Water creeps up the stem of a mower's front caster into the housing where the circuit boards are. Design the closure for the top of the stem's tower. All heights are from the tower's top.

- The tower is round, 17 mm across at its top, and widens downward by 1° a side. Ribs join it 8 mm below the top.
- A bush flange, 15 mm across, stands 1 mm high on it.
- The stem, 8 mm across, turns freely and slides 5 mm; at its highest it ends at 12 mm. A retaining clip on it is 14 mm across.
- A magnet in the stem's end is sensed by a board whose underside is at 15 mm, so the closure must be non-magnetic and thin there.
- It must be removable to reach the clip.
- 30,000 a year.

A stretched rubber cap seals and holds itself, with no screw, groove or glue, and pulls off by hand. EPDM stands water and age.

The bore is about 16.2 mm at the tower's top, 0.8 mm under the tower's size, so the rubber is stretched by 5%. It grips the upper 6 mm and ends 2 mm above the ribs.

The wall is 1.6 mm all round. Inside, the roof lies at 12.4 mm, just over the raised stem, and the bore clears the 14 mm clip as it turns. Outside, the top is at 14 mm, 1 mm under the board, so the magnet stays close to its sensor. The sides taper by 1° and the top edge is rounded. It is a plain cup, compression moulded and parted at its mouth.

CAD program (FreeCAD, mm):

```python
"""Caster cap. Stretched over the caster's tower, it keeps out the water that creeps up the stem.
Here z counts from the ground, and the tower's top is at z = 106."""

import math
import FreeCAD as App
import Part
from FreeCAD import Vector

CROWN_Z = 68
CASTER_TOWER_D = 17
TOWER_Z = 106
STEM_Z = (CROWN_Z, 118)


def slope(degrees):
    return math.tan(math.radians(degrees))


def peg(x, y, root, tip, d, draft=1.0):
    """An upright boss or core pin, d across at its tip."""
    height = tip - root
    return Part.makeCone(d / 2 + height * slope(draft), d / 2, height, Vector(x, y, root))


def caster_cap_body(inset):
    low, top = TOWER_Z - 6, STEM_Z[1] + 2 - inset
    return peg(0, 0, low - inset, top, CASTER_TOWER_D + 2.4 - 2 * inset - 2 * (top - TOWER_Z) * slope(1))


cap = caster_cap_body(0)
top_edges = [e for e in cap.Edges if abs(e.CenterOfMass.z - (STEM_Z[1] + 2)) < 0.001]
cap = cap.makeFillet(1.5, top_edges)
cap = cap.cut(caster_cap_body(1.6))

result = cap
Part.show(result)
```
